Side rail at the top of a machine's welded lower stand. An upper frame with electrics and panels is screwed down on it.

- Welded between two uprights of 50 mm square tube, 802 mm apart, with its top flush with theirs.
- Datum: front end, middle of the top face. Three M6 screws come down from the upper frame at 413.5, 583.5 and 753.5 mm, each 10 mm outboard of the middle. They must find thread here.
- The upper frame's rail must seat flat on the top face. It lies from 343.5 mm to the rear end and 20 mm on over the rear upright.
- Load: 800 N downward, at worst all at mid-length.
- A machine bed passes 5 mm inboard of the uprights' inner faces.
- Dry indoor air.
- One left and one right per machine, 240 a year in all.

The rail is 50 x 30 x 3 S235 tube, sawn to 802 mm and drilled. At 50 wide it matches the uprights and keeps the full 5 mm to the bed.

A 3 mm wall gives an M6 screw only three threads, so the holes are 9 mm for blind rivet nuts. They are countersunk to 11 so that the nuts' heads lie flush and the upper rail seats flat. There are six holes, in pairs 10 mm either side of the middle. One piece then serves left and right, with three holes left empty on each.

With 800 N at mid-length the bending moment is 800 x 802 / 4 = 160 N m. Through a pair of holes the section modulus is about 2,750 mm³, so the stress is 58 MPa, well inside S235. The upper rail lies across the joint with the rear upright, so the weld on top is ground flush there. Powder coat follows the welding.

The model, in FreeCAD:

```python
"""Deck rail. The origin is the middle of the tube's section at the front end, 15 mm below the brief's datum.
Here z (UP in the code) runs to the rear, and y (REAR in the code) points up."""

import FreeCAD as App
import Part
from FreeCAD import Vector

REAR = Vector(0, 1, 0)
UP = Vector(0, 0, 1)
BOTH = (-1, 1)
RIVET_NUTS = {5: (7, 9, 10), 6: (9, 11, 11)}
WIDTH = 810
DEPTH = 960
SIDE = WIDTH / 2
SHEET = 1.5
SEAM_Y = 52.5
PANEL_RETURN = 20
PANEL_PLAY = 2.5
TUBE, DECK_TUBE, TOP_TUBE, TUBE_WALL, TUBE_CORNER = 50, 30, 30, 3, 4.5
FRAME_X, FRAME_Y0, FRAME_Y1 = SIDE - PANEL_RETURN, SEAM_Y + SHEET + PANEL_PLAY, DEPTH - SHEET
POST_X = FRAME_X - TUBE / 2
TOP_POST_X = FRAME_X - TOP_TUBE / 2
TOP_RAIL_HOLES = (520, 690, 860)


def rounded_bar(w, h, corner, length):
    """A bar along z, centred on the axis, with rounded long edges."""
    bar = Part.makeBox(w, h, length, Vector(-w / 2, -h / 2, 0))
    long_edges = [e for e in bar.Edges if abs(e.tangentAt(e.FirstParameter).dot(UP)) > 0.99]
    return bar.makeFillet(corner, long_edges)


RAIL_L = FRAME_Y1 - FRAME_Y0 - 2 * TUBE
w = TUBE
h = DECK_TUBE
length = RAIL_L

tube = rounded_bar(w, h, TUBE_CORNER, length)
tube = tube.cut(rounded_bar(w - 2 * TUBE_WALL, h - 2 * TUBE_WALL, TUBE_CORNER - TUBE_WALL, length))

# Countersunk rivet nut holes in the top wall, for the left and the right rail alike
hole, head, _ = RIVET_NUTS[6]
sink = (head - hole) / 2
for s in BOTH:
    for y in TOP_RAIL_HOLES:
        x = s * (TOP_POST_X - POST_X)
        z = y - (FRAME_Y0 + TUBE)
        tube = tube.cut(Part.makeCylinder(hole / 2, TUBE_WALL, Vector(x, h / 2 - TUBE_WALL, z), REAR))
        tube = tube.cut(Part.makeCone(hole / 2, head / 2, sink, Vector(x, h / 2 - sink, z), REAR))

result = tube
Part.show(result)
```
